This part carries everything in a 75 g camera quadcopter; 100,000 a year. Axes from the body's middle: x across, y to the nose, z to the belly. In mm:

- Motors: cans 8.5 x 20 at (±44, ±40), inner ends at z 9.1, shafts toward -z. Each gives 0.28 N and 1.9 mN m, and must stay put when its propeller is pulled off with 30 N. Two 0.7 leads run from each to the body.
- Battery: 26 wide, z -4.7 to 6.8, slides in from the tail until its cap meets this part at y -26.8. A latch stop 3 wide stands out from it at y -26.3 to -24.6, as far as z -9.3.
- Circuit board: face at z -6.8, 1.4 screws at (±14.7, -3.3) and (±8.6, 24.2). Its battery header, 10.4 wide, stands at y 22.4 to 25.7 and reaches z 3.6. A button presses on the board at (0, -8).
- Top cover: seam z -8.4, clips at (±15.5, ±16.6) catching at z -1.8.
- Belly cover: seam z 7, 1.4 screws at (±14.8, 25.8) and (±14.8, -20.8).
- Nose panel: 24 wide, ears at y 29 to 30.3.
- Feet: 4.2 stems on the motor axes, gripping a 1.2 floor that ends at z 15.8.
- Link harness: four 0.6 leads from a second board in the belly cover to the circuit board, past the battery at (15.5, 6). Their plug, 6 x 1.25, goes through with them.
- Propeller guards: each held on the outside of a pod.
- Survive a 1 m drop.

Motors, battery and covers all locate on this part, so I make it one ABS injection moulding; the volume pays for a mould with side slides. Flight loads are tiny and the drop governs. Each arm is two ribs 2.7 mm thick, splayed from 33.4° to 46°, so the pair is far stiffer against sideways knocks than one thin rib. They deepen from 6.8 mm at the pod to 12.1 mm at the body. Slides form their windows.

Three straight ribs in each pod close to 8.42 mm and grip the can 0.08 mm tight, while the drafted bore around them clears it. The can stops on a ledge, with room for its leads behind. These leave by a window and lie stacked in a channel 0.85 mm wide along a rib.

A 1 mm deck separates battery and circuit board. Rails 26.4 mm apart guide the battery, and a ramp at the tail leads it onto the deck. Screw pilots are 1.2 mm at the mouth. The drop is still to be tested.

The part in build123d (millimetres):

```python
"""Frame."""

import math
from functools import cache
from build123d import *

ROTOR_X, ROTOR_Y = 44, 40
DRAFT = 0.6
SIDES = (1, -1)
SHUT_OFF = 3  # the lean of faces where a mould's halves shut on each other
LEAN, SHUT_LEAN = (math.tan(math.radians(angle)) for angle in (DRAFT, SHUT_OFF))
HALF_HEIGHT, CROWN_DROP, CREASE_X, CHAMFER = 13.2, 1.1, 14, 0.72
HALF_WIDTH, WAIST = 17.7, 0.7
NOSE_Y, NOSE_BOW, NOSE_CORNER = 33.8, 2.2, 1.07
TAIL_Y = -26.8
SPINE = [(-31, 0.75), (-15, 0.17), (0, 0), (12, 0.15)]  # y, fall of the crown
BROW = [(10, 0.75), (5.5, 1.35), (2.3, 2.8)]  # behind the nose, fall of the crown
PARTING = 3.5
CHEEK = 4.4
TOP_SEAM = [(23.5, -8.4), (26.8, -7), (28, -CHEEK)]  # y, z
BELLY_SEAM = [(26.8, 7), (28, CHEEK)]
TOP_Z, BELLY_Z = TOP_SEAM[0][1], BELLY_SEAM[0][1]
GAP = 0.1
ARM_ANGLE, ARM_T, ARM_OFFSET, ARM_START = 40, 2.7, 2.1, 3.6
ARM_RIBS = [(33.4, 1, 30.8, (0, 1, 0)), (46, -1, 40.2, (1, 0, 0))]
ARM_BELLY, ARM_TOP = (9.3, 6.1), (2.5, -6)  # z of both edges, at the pod and at the body
CHANNEL_W, CHANNEL_DEPTH, RECESS_DEPTH = 0.85, 1.6, 0.35  # the channel takes two leads, one on the other
NIB_GAP, NIB_L, NIB_AT = 0.66, 2, (0.4, 0.75)  # nibs pinch the leads in it, at these parts of a rib's length
POD_RIM, POD_SEAT, POD_END = -1, 9.1, 15.8
POD_R, POD_END_R, POD_BORE, POD_ROOM_R, POD_FLOOR = 5.5, 4.45, 8.58, 3.1, 1.2
RIM_LEAN, POD_LEAN = (math.tan(math.radians(draft)) for draft in (1.5, 0.95))
GRIP_D, GRIP_W, GRIP_L, GRIP_COUNT = 8.42, 0.55, 8, 3  # straight ribs grip the can, and the wall springs between them; the drafted bore clears it
LUG_R, LUG_H, LUG_ANGLES = 6.6, 1.5, (17, 56)
NUB_R, NUB_W, NUB_Z = 6.1, 1.8, (8.4, 10)
KEEL_R, KEEL_W, KEEL_Z = 6.1, 3, 8.8
LEAD_WINDOW_Z, LEAD_WINDOW_ANGLE = 10.8, 39
FOOT_HOLE = 4
FRAME_WALL, DECK = 1.35, (-5.8, -4.8)
RAIL_X = 13.2
RAIL_Z = -1.8
BULKHEAD_Y, NOSE_INSIDE = (25.7, 27.1), 30.4
DECK_WINDOW_X, DECK_WINDOWS = 10.5, [(-20, -9.5), (-6.5, 21.5)]
LEAD_SLOT_X, LEAD_SLOTS = 14.4, [(-13.8, -6), (19.2, 24)]  # each passes a motor's plug
CHUTE_X, CHUTE_L = 14.7, 9  # the link harness runs down behind a wall, clear of the cartridge
GATE_AT, GATE_POST = (-13.8, 6), 1.6  # the sprue lands on a post under a rail, clear of the top cover and the flight board
CLIP_X, CLIP_Y, CLIP_Z, CLIP_W = 15.5, 16.6, -1.8, 2.8
CLIP_BARB, CLIP_RAMP = 0.55, 0.15  # the rear barbs are square; the backs of the front ones slope, so that the top cover can be prised off from the nose
PILOT_D = 1.2
WELLS = [(s * 14.8, y) for y in (25.8, -20.8) for s in SIDES]
BOSS_R = 1.55
BUTTON_Y = -8
PANEL_W = 24
PANEL_EAR_Y = 29
BOX_Z = (-4.7, 6.8)
LATCH_STOP_W, LATCH_STOP_Y = 3, (-26.3, -24.6)
FLIGHT_Z = -6.8
FLIGHT_SCREWS = [(s * x, y) for x, y in ((14.7, -3.3), (8.6, 24.2)) for s in SIDES]
LINK_Y = 6
HEADER_X = 5.2


def block(x, y, z, taper=0):
    """A block between two values on each axis; with taper it narrows from its root z[0] to its tip z[1]."""
    with BuildPart() as part:
        with BuildSketch(Plane.XY.offset(z[0])):
            with Locations((sum(x) / 2, sum(y) / 2)):
                Rectangle(abs(x[1] - x[0]), abs(y[1] - y[0]))
        extrude(amount=z[1] - z[0], taper=taper)
    return part.part


def post(at, d, z, taper=0):
    """A round post from its root z[0] to its tip z[1]."""
    with BuildPart() as part:
        with BuildSketch(Plane.XY.offset(z[0])):
            with Locations(at):
                Circle(d / 2)
        extrude(amount=z[1] - z[0], taper=taper)
    return part.part


def prism(plane, points, span):
    """A polygon on a plane, drawn out between two distances from it."""
    with BuildPart() as part:
        with BuildSketch(plane.offset(min(span))):
            Polygon(*points, align=None)
        extrude(amount=abs(span[1] - span[0]), dir=plane.z_dir)
    return part.part


def turned(points):
    """A profile of (radius, z) turned about z."""
    with BuildPart() as part:
        with BuildSketch(Plane.XZ):
            Polygon(*points, align=None)
        revolve(axis=Axis.Z)
    return part.part


def sector(points, angles):
    """A profile of (radius, z) turned about z from one angle to another."""
    with BuildPart() as part:
        with BuildSketch(Plane.XZ.rotated((0, 0, angles[0]))):
            Polygon(*points, align=None)
        revolve(axis=Axis.Z, revolution_arc=angles[1] - angles[0])
    return part.part


def about(middle, width):
    return middle - width / 2, middle + width / 2


def both(shape, plane=Plane.YZ):
    return [shape, shape.mirror(plane)]


def half_width(y):
    return HALF_WIDTH - WAIST * (y / TAIL_Y) ** 2


def skin_profile(x, height, nose):
    """The body's outline along its length, at one x."""
    crown = [(y, height - fall) for y, fall in SPINE] + [(nose - back * height / HALF_HEIGHT, height - fall * height / HALF_HEIGHT) for back, fall in BROW]
    upper = crown + [(nose - 0.45, height * 0.58), (nose - 0.1, height * 0.3)]
    with BuildSketch(Plane.YZ.offset(x)) as profile:
        with BuildLine():
            outline = Spline(*upper, (nose, 0), *[(y, -z) for y, z in upper[::-1]])
            Line(outline @ 1, outline @ 0)
        make_face()
    return profile.sketch


def side_outline(z, inset):
    x = lambda y: half_width(y) - inset - LEAN * abs(z - PARTING)
    with BuildSketch(Plane.XY.offset(z)) as outline:
        with BuildLine():
            for s in SIDES:
                ThreePointArc(*[(s * x(y), y) for y in (-40, 0, 40)])
                Line((-x(40), s * 40), (x(40), s * 40))
        make_face()
    return outline.sketch


@cache
def skin(inset=0):
    """The body's outer shape, or that shape so much smaller all round: crowned faces, a chamfer along each edge, bowed sides."""
    crease, flank = CREASE_X - 0.35 * inset, 4.6
    height = lambda x: HALF_HEIGHT - inset - CROWN_DROP * (x / CREASE_X) ** 2
    nose = lambda x: NOSE_Y - inset - NOSE_BOW * (x / CREASE_X) ** 2
    with BuildPart() as part:
        loft([skin_profile(x, height(x), nose(x)) for x in (-crease, -crease / 2, 0, crease / 2, crease)])
        for s in SIDES:
            loft([skin_profile(s * crease, height(crease), nose(crease)),
                  skin_profile(s * (crease + flank), height(crease) - CHAMFER * flank, nose(crease) - NOSE_CORNER * flank)], ruled=True)
        loft([side_outline(z, inset) for z in (-16, PARTING, 16)], ruled=True, mode=Mode.INTERSECT)
    return part.part


def beyond_seam(seam, way, reach=60):
    """All that lies on a cover's side of its seam."""
    return prism(Plane.YZ, [(-reach, seam[0][1]), *seam, (reach, seam[-1][1]), (reach, way * reach), (-reach, way * reach)], (-reach, reach))


def rib_point(rib, u, across, z):
    """A point of the front left arm: u along a rib from the pod's axis, across toward the rib's outer face."""
    a, side = math.radians(rib[0]), rib[1]
    out = side * (ARM_OFFSET + across)
    return Vector(ROTOR_X - u * math.cos(a) - out * math.sin(a), ROTOR_Y - u * math.sin(a) + out * math.cos(a), z)


def rib_edge(rib, edge, u):
    return edge[0] + (edge[1] - edge[0]) * (u - ARM_START) / (rib[2] - ARM_START)


def rib_plane(rib, across):
    """An upright plane along a rib, with u and z as its axes."""
    origin = rib_point(rib, 0, across, 0)
    along = rib_point(rib, 1, across, 0) - origin
    return Plane(origin, x_dir=along, z_dir=along.cross(Vector(0, 0, 1)))


def rib_section(rib, u, flare=0):
    belly, top = rib_edge(rib, ARM_BELLY, u), rib_edge(rib, ARM_TOP, u)
    half = lambda z: ARM_T / 2 - LEAN * abs(z - PARTING)
    side = [(half(belly), belly), (half(PARTING), PARTING), (half(top + 0.5), top + 0.5), (half(top + 0.5) - 0.5, top)]
    return Face(Wire.make_polygon([rib_point(rib, u, t, z) for t, z in [(t + flare, z) for t, z in side] + [(-t, z) for t, z in side[::-1]]]))


def rib_outline(rib, across, ends, margins, radius):
    """A rounded four-sided outline on a rib; ends: u at the pod, and at the body along the belly and the top edge."""
    with BuildSketch(rib_plane(rib, across)) as outline:
        corners = [(u, rib_edge(rib, ARM_BELLY, u) - margins[0]) for u in ends[:2]] + [(u, rib_edge(rib, ARM_TOP, u) + margins[1]) for u in (ends[2], ends[0])]
        Polygon(*corners[::-1], align=None)
        fillet(outline.vertices(), radius)
    return outline.sketch


def rib_window(rib, reach=1.2):
    """The recess in a rib's outer face and the window in it, both open along the slide that forms them."""
    root, pull = rib[2], Vector(rib[3])
    floor = ARM_T / 2 - RECESS_DEPTH
    normal = rib_point(rib, 0, 1, 0) - rib_point(rib, 0, 0, 0)
    window = lambda less: rib_outline(rib, floor, (7.5 + less, root - 4.6 - less, root - 7.2 - less), (3.1 + less, 1.9 + less), 0.7 - less)
    with BuildPart() as part:
        extrude(rib_outline(rib, floor, (6.1, root - 3.4, root - 3.4), (2.3, 1.2), 0.8), amount=reach, dir=pull)
        loft([window(0), window(0.08).translate(-pull * (ARM_T / normal.dot(pull)))], ruled=True)
    return part.part


def rib_channel(rib):
    """The leads' channel along a rib's belly edge, with its nibs, and its notch in the body's wall."""
    root = rib[2]
    floor = [(ARM_START, POD_SEAT), (5.5, POD_SEAT)] + [(u, rib_edge(rib, ARM_BELLY, u) - CHANNEL_DEPTH) for u in (11, root)]
    mouth = Plane(rib_point(rib, 0, 0, 10), x_dir=rib_plane(rib, 0).x_dir, z_dir=(0, 0, 1))
    with BuildPart() as part:
        with BuildSketch(mouth):
            Rectangle(2 * (root + 2.4), CHANNEL_W)
        extrude(amount=-8, taper=DRAFT)
        add(prism(rib_plane(rib, 0), floor + [(root + 2.5, floor[-1][1] - 1.6), (root + 2.5, 11), (ARM_START, 11)], (-1, 1)), mode=Mode.INTERSECT)
        for share in NIB_AT:
            for s in SIDES:
                ends = about(share * root, NIB_L)
                add(prism(rib_plane(rib, 0), [(ends[0], 0), (ends[1], 0), (ends[1], 11), (ends[0], 11)], (s * NIB_GAP / 2, s)), mode=Mode.SUBTRACT)
    return part.part


def pod_place():
    return Location((ROTOR_X, ROTOR_Y, 0), (0, 0, ARM_ANGLE))


def under_rib(width, reach, level):
    """The steel that comes up a pod's wall, on its +x side, to the underside of the keel."""
    grow = SHUT_LEAN * (level - POD_RIM)
    return block((POD_BORE / 2 + 0.4 - grow, reach + 0.5 + grow), about(0, width + 2 * grow), (POD_RIM, level), SHUT_OFF)


def pod():
    """A motor pod, +x outward, with the lugs, nubs and keel that hold a propeller guard."""
    with BuildPart() as lugs:
        add(both(sector([(POD_R - 0.5, POD_RIM), (LUG_R, POD_RIM), (LUG_R, POD_RIM + LUG_H), (POD_R + 0.05, POD_RIM + LUG_H), (POD_R - 0.02, PARTING), (POD_R - 0.5, PARTING)], LUG_ANGLES), Plane.XZ))
        add(under_rib(KEEL_W, KEEL_R, KEEL_Z), mode=Mode.SUBTRACT)  # their inner ends lie along the keel's steel
    with BuildPart() as part:
        add(turned([(0, POD_RIM), (POD_R - RIM_LEAN * (PARTING - POD_RIM), POD_RIM), (POD_R, PARTING), (POD_R - POD_LEAN * (POD_SEAT - PARTING), POD_SEAT),
                    (POD_END_R + 0.05, POD_END - 0.3), (POD_END_R - 0.25, POD_END), (0, POD_END)]))
        add(lugs.part)
        add(block(about(0, NUB_W), (-NUB_R, NUB_R), NUB_Z))
        with BuildPart():
            add(block((3, KEEL_R), about(0, KEEL_W), (KEEL_Z, POD_END), taper=2))
            add(prism(Plane.XZ, [(KEEL_R, 11), (7, 11), (7, POD_END), (POD_END_R + 0.2, POD_END), (POD_R - 0.3, 13)], (-2, 2)), mode=Mode.SUBTRACT)
    return part.part


def pod_room():
    """The motor's seat, the room for its leads, their window toward the arm and the hole for the foot."""
    bore = POD_BORE / 2
    mouth = bore + POD_LEAN * (POD_SEAT - POD_RIM)
    with BuildPart() as grip:
        add(sector([(mouth + 0.05, POD_RIM + 0.6), (GRIP_D / 2, POD_SEAT - GRIP_L), (GRIP_D / 2, POD_SEAT), (mouth + 0.05, POD_SEAT)], about(0, 360 / GRIP_COUNT)))
        add(block((0, POD_R), about(0, GRIP_W), (POD_SEAT, POD_RIM), 0.8), mode=Mode.INTERSECT)
    with BuildPart() as part:
        add(turned([(0, POD_RIM), (mouth + 0.15, POD_RIM), (mouth, POD_RIM + 0.3), (bore, POD_SEAT), (POD_ROOM_R, POD_SEAT), (POD_ROOM_R - 0.2, POD_END - POD_FLOOR),
                    (FOOT_HOLE / 2, POD_END - POD_FLOOR), (FOOT_HOLE / 2, POD_END), (0, POD_END)]))
        with PolarLocations(0, GRIP_COUNT):
            add(grip.part, mode=Mode.SUBTRACT)
        add(sector([(2, POD_SEAT), (bore, POD_SEAT), (bore - 0.1, LEAD_WINDOW_Z), (2, LEAD_WINDOW_Z)], about(180, 2 * LEAD_WINDOW_ANGLE)))
        with BuildPart():
            with BuildSketch(Plane.XY.offset(POD_END)):
                Polygon((0, 0), *[(-8, s * 8 * math.tan(math.radians(LEAD_WINDOW_ANGLE))) for s in SIDES], align=None)
            extrude(amount=POD_SEAT - POD_END, taper=1)
            add(turned([(2, POD_SEAT), (7, POD_SEAT), (7, POD_END), (bore - 0.2, POD_END), (bore - 0.1, LEAD_WINDOW_Z), (2, LEAD_WINDOW_Z)]), mode=Mode.INTERSECT)
    return part.part


def four(shape):
    return [copy for side in both(shape) for copy in both(side, Plane.XZ)]


def tub_outline(z, grow):
    """The inside of the frame in plan: open at the tail for the cartridge and at the nose for the panel."""
    x = lambda y: half_width(y) - FRAME_WALL + grow
    rear, corner, mouth = TAIL_Y + FRAME_WALL - grow, 27.7, PANEL_W / 2 + GAP + grow
    with BuildSketch(Plane.XY.offset(z)) as outline:
        with BuildLine():
            for s in SIDES:
                ThreePointArc(*[(s * x(y), y) for y in (rear, 0, corner)])
                Polyline((s * x(corner), corner), (s * (13.3 + grow), NOSE_INSIDE + grow), (s * mouth, NOSE_INSIDE + grow), (s * mouth, 40), (0, 40))
                Polyline((s * x(rear), rear), (s * (RAIL_X + grow), rear), (s * (RAIL_X + grow), TAIL_Y + 0.5), (s * (RAIL_X + 1 + grow), TAIL_Y - 0.5), (0, TAIL_Y - 0.5))
        make_face()
    return outline.sketch


@cache
def frame_blank():
    """The frame before the slides have formed its windows."""
    with BuildPart() as arm:
        add(pod().moved(pod_place()))
        for rib in ARM_RIBS:
            blend = [(-1.4, 0), (0.4, 0.2), (2.4, 0.9)] if rib[1] < 0 else [(1.6, 0)]  # the inner rib blends into the body's side
            loft([rib_section(rib, ARM_START)] + [rib_section(rib, rib[2] + u, flare) for u, flare in blend], ruled=True)
        add(pod_room().moved(pod_place()), mode=Mode.SUBTRACT)
    with BuildPart() as part:
        add(skin())
        add([beyond_seam(TOP_SEAM, -1), beyond_seam(BELLY_SEAM, 1), block((-20, 20), (-40, TAIL_Y), (-15, 15))], mode=Mode.SUBTRACT)
        add(four(arm.part))
        for level, way in zip(DECK, (-1, 1)):
            loft([tub_outline(level, 0), tub_outline(level + way * 14, 14 * LEAN)], ruled=True, mode=Mode.SUBTRACT)
        add(block((-14, 14), (BULKHEAD_Y[1], 40), about(sum(DECK) / 2, 1.4)), mode=Mode.SUBTRACT)
        # Rails for the cartridge, bulkhead, bosses for the belly cover's and the board's screws
        add(both(block((RAIL_X, LEAD_SLOT_X), (TAIL_Y + 0.6, BULKHEAD_Y[1]), (DECK[1], RAIL_Z), DRAFT)))
        add(block((-14, 14), BULKHEAD_Y, (DECK[1], CHEEK), DRAFT))
        add(both(block((PANEL_W / 2 + GAP, RAIL_X + 0.5), (BULKHEAD_Y[0] + 0.3, PANEL_EAR_Y - 0.15), (-CHEEK, CHEEK), DRAFT)))
        for x, y in WELLS:
            add(post((x, y), 2 * BOSS_R + 0.1, (DECK[1], BELLY_Z), DRAFT))
            add(block((x, math.copysign(half_width(y) - 0.5, x)), about(y, 2 * BOSS_R - 0.7), (DECK[1], BELLY_Z), DRAFT))
        for x, y in FLIGHT_SCREWS:
            for z in ((DECK[0], FLIGHT_Z), (DECK[1], RAIL_Z)):
                add(block((math.copysign(RAIL_X, x), math.copysign(half_width(y) - 0.5, x)), about(y, 3.1), z, DRAFT) if abs(x) > RAIL_X else post((x, y), 3.2, z, DRAFT))
            if abs(x) < RAIL_X:
                add(block(about(x, 2), (y, BULKHEAD_Y[0] + 0.3), (DECK[1], RAIL_Z), DRAFT))
        add([post((0, BUTTON_Y), 2, (DECK[0], FLIGHT_Z)), post(GATE_AT, GATE_POST, (DECK[0], TOP_Z), 1)])
        add(four(block((CLIP_X + 0.05, half_width(CLIP_Y) - 0.5), about(CLIP_Y, CLIP_W), (DECK[1], CLIP_Z), DRAFT)))
        add(both(prism(Plane.XZ, [(CLIP_X + 0.08, CLIP_Z), (CLIP_X + 1.08, CLIP_Z), (CLIP_X + 1.08, CLIP_Z + CLIP_RAMP / (CLIP_BARB - 0.05))], about(-CLIP_Y, CLIP_W - 0.1))))
        add(block((RAIL_X, CHUTE_X), about(LINK_Y, CHUTE_L + 2), (DECK[1], BOX_Z[1]), DRAFT))
        # Openings in the deck: for the board's underside, the battery header, the leads and the top cover's clips
        through = (DECK[0] - 0.5, DECK[1] + 0.5)
        add([block((-DECK_WINDOW_X, DECK_WINDOW_X), y, through) for y in DECK_WINDOWS], mode=Mode.SUBTRACT)
        add(block(about(0, 2 * HEADER_X + 0.6), (0, BULKHEAD_Y[0]), through), mode=Mode.SUBTRACT)
        for ends in LEAD_SLOTS:  # from the rail out to the wall
            slot = [(LEAD_SLOT_X, y) for y in ends[::-1]] + [(half_width(y) - FRAME_WALL - 0.01, y) for y in ends]
            add(both(prism(Plane.XY, slot, DECK)), mode=Mode.SUBTRACT)
        add(four(block((CLIP_X - 1.6, CLIP_X + 0.05), about(CLIP_Y, CLIP_W + 0.3), DECK, DRAFT)), mode=Mode.SUBTRACT)
        add(four(block((RAIL_X - 0.3, CLIP_X), about(CLIP_Y, CLIP_W + 0.5), (RAIL_Z, DECK[1]), 1)), mode=Mode.SUBTRACT)
        add(block((CHUTE_X, half_width(LINK_Y + CHUTE_L / 2) - FRAME_WALL - 0.05), about(LINK_Y, CHUTE_L), DECK, 1), mode=Mode.SUBTRACT)  # lets the link plug through
        add(block(about(0, LATCH_STOP_W + 1.2), (TAIL_Y - 1, LATCH_STOP_Y[1] + 0.4), DECK, 1), mode=Mode.SUBTRACT)  # clears the battery's latch stop
        ramp = [(TAIL_Y - 1.5, DECK[1] - 1), (TAIL_Y + 1.5, DECK[1]), (TAIL_Y + 1.5, DECK[1] + 1), (TAIL_Y - 1.5, DECK[1] + 1)]
        add(prism(Plane.YZ, ramp, (-RAIL_X, RAIL_X)), mode=Mode.SUBTRACT)  # leads the cartridge onto the deck
        add([post(at, PILOT_D, (BELLY_Z, BELLY_Z - 4.8), 0.8) for at in WELLS] + [post(at, PILOT_D, (FLIGHT_Z, RAIL_Z), 0.8) for at in FLIGHT_SCREWS], mode=Mode.SUBTRACT)
        add([copy for rib in ARM_RIBS for copy in four(rib_channel(rib))], mode=Mode.SUBTRACT)
    return part.part


with BuildPart() as part:
    add(frame_blank())
    add([copy for rib in ARM_RIBS for copy in four(rib_window(rib))], mode=Mode.SUBTRACT)

result = part.part
```
